Three cables of 4, 3 and 2.5 mm run up a duct, 14 wide and 4.5 deep, in the back of a moving aluminium plate, and something has to keep them in it. Right there the plate passes a fixed sheet metal lip, 5.2 mm behind its back face, at up to 500 mm/s. The plate has M3 threads 11 mm to each side of the duct's middle. There is one such place per robot, so 300 a year.

The gap decides this piece. A strap of 1 mm steel under button-head screws 1.65 mm high stands 2.65 mm off the plate and leaves about 2.5 mm to the lip. 

The strap is 30 x 8 mm and bridges the 14 mm duct. Its 3.4 mm holes are 22 apart, which leaves 2.3 mm of metal between hole and duct and the same at the ends. It only has to hold the cables back, so it needs no more width.

It is laser-cut, tumbled so that the edges cannot cut a cable's sheath, and zinc plated. Corners are rounded 2 mm. The two threads place it, and it works either way up.

The model, in build123d:

```python
"""Cable guard."""

from functools import cache
from build123d import *

CLEAR = {3: 3.4, 4: 4.5, 5: 5.5, 6: 6.6, 8: 9}
BOTH = (-1, 1)
GUARD_SIZE = (8, 30, 1)
GUARD_SCREW = 11


def holes(seats, d, depth):
    with Locations(*seats):
        Cylinder(d / 2, depth, align=(Align.CENTER, Align.CENTER, Align.MAX), mode=Mode.SUBTRACT)


@cache
def make_cable_guard():
    """Holds the Z cables in their duct."""
    w, l, t = GUARD_SIZE
    with BuildPart() as p:
        with BuildSketch():
            RectangleRounded(w, l, 2)
        extrude(amount=t)
        holes([(0, s * GUARD_SCREW, t) for s in BOTH], CLEAR[3], t)
    return p.part


result = make_cable_guard()
```
